A video antenna, 69 mm tall and about 10 g, stands at the tail of a quadcopter on a part that is screwed through the canopy's 3 mm tail deck into two M3 posts, 24 mm apart. With the datum midway between the posts on the deck's top, the antenna's axis passes 5.5 mm aft and 9 mm up and leans 9° aft; its SMA socket has a 6.35 mm thread, 10 mm long, above a hexagon of 8 mm across flats, is fed by a cable from below, through a notch in the deck 11 mm wide and open aft, and is tightened from above with a nut driver 12 mm outside. The canopy rises in a step 6 mm ahead of the datum, with a 0.8 mm round at its foot. Antennas are screwed on and off for years and get knocked in crashes; 300 a year.

The socket must not turn when an antenna is unscrewed, or its cable twists off. A hexagonal pocket, 8.4 mm across flats, holds it from below under a 2.5 mm shelf. Washer and nut lie on the shelf, and about 5 mm of thread is left for the antenna.

A round well of 13 mm above the shelf takes the nut driver. The antenna's axis lies at the back face, so the well breaks out of the back of the block, and a round boss under it carries the shelf there.

The block is 34 mm wide, 11 mm long and 12 mm high. The two screws sit in 6.4 mm counterbores and clamp 7 mm of material. The front lower edge has a 0.8 mm chamfer, since the round at the foot of the canopy's step would otherwise hold the block off its seat.

With a leaning pocket and well, it is simplest to print, in PA12, which is tough enough for knocks.

CAD program (CadQuery, mm):

```python
"""Tail mount, drawn in its place on the quadcopter: X points aft, Z up, and the brief's datum lies at (85, 0, 84)."""

import math

import cadquery as cq

MOULDED_HOLE = 3.4
STRAP_T = 2
BATTERY_H = 37
PAD_T = 3
TRAY_T = 3
SPACER_H = 10
PLATE_T = 2
PAD_SQUEEZE = 1
Z_PAD = STRAP_T + BATTERY_H
Z_TRAY = Z_PAD + PAD_T - PAD_SQUEEZE
Z_SPACER = Z_TRAY + TRAY_T
Z_PLATE = Z_SPACER + SPACER_H
Z_ARM = Z_PLATE + PLATE_T
STANDOFF_H = 25
TAIL_POST = (85, 12)
Z_POST = Z_ARM + STANDOFF_H
CANOPY_FILLET = 0.8
HEAD_ROOM_D = 6.4
TAIL_DECK_X = 79
TAIL_DECK_T = 3
Z_TAIL_DECK = Z_POST + TAIL_DECK_T
MOUNT_L, MOUNT_W, MOUNT_TOP_W, MOUNT_H, MOUNT_SEAT = 11, 34, 28, 12, 7
ANTENNA_X, ANTENNA_Z, ANTENNA_LEAN = 90.5, 93, 9
SMA_HOLE = 6.7
SMA_AF = 8
SMA_SHELF = 2.5
NUT_DRIVER_ROOM = 13


def both_sides(*points):
    return [(x, side * y) for x, y in points for side in (-1, 1)]


ANTENNA = cq.Location((ANTENNA_X, 0, ANTENNA_Z), (0, ANTENNA_LEAN, 0))

top = Z_TAIL_DECK + MOUNT_H
part = (
    cq.Workplane("YZ", origin=(TAIL_DECK_X + 0.3, 0, 0))
    .polyline([
        (-MOUNT_W / 2, Z_TAIL_DECK),
        (MOUNT_W / 2, Z_TAIL_DECK),
        (MOUNT_W / 2, top - 6),
        (MOUNT_TOP_W / 2, top),
        (-MOUNT_TOP_W / 2, top),
        (-MOUNT_W / 2, top - 6),
    ])
    .close()
    .extrude(MOUNT_L)
    .edges("|X").edges("not <Z").fillet(4)
    .faces(">X").edges("not <Z").fillet(2)
    .faces("<X").edges("<Z").chamfer(CANOPY_FILLET)  # clears the round at the foot of the canopy's step
)

boss = cq.Workplane("XY").circle(NUT_DRIVER_ROOM / 2 - 0.2).extrude(-6)
driver_room = cq.Workplane("XY").circle(NUT_DRIVER_ROOM / 2).extrude(MOUNT_H)
sma_hole = cq.Workplane("XY").circle(SMA_HOLE / 2).extrude(MOUNT_H / 2, both=True)
# keeps the socket from turning
sma_hex = (
    cq.Workplane("XY", origin=(0, 0, -SMA_SHELF))
    .polygon(6, (SMA_AF + 0.4) / math.cos(math.pi / 6))
    .extrude(-MOUNT_H)
)

part = part.union(cq.Workplane(obj=boss.val().moved(ANTENNA)))
for tool in (driver_room, sma_hole, sma_hex):
    part = part.cut(cq.Workplane(obj=tool.val().moved(ANTENNA)))

result = (
    part.copyWorkplane(cq.Workplane("XY", origin=(0, 0, top)))
    .pushPoints(both_sides(TAIL_POST))
    .cboreHole(MOULDED_HOLE, HEAD_ROOM_D, MOUNT_H - MOUNT_SEAT)
)
```
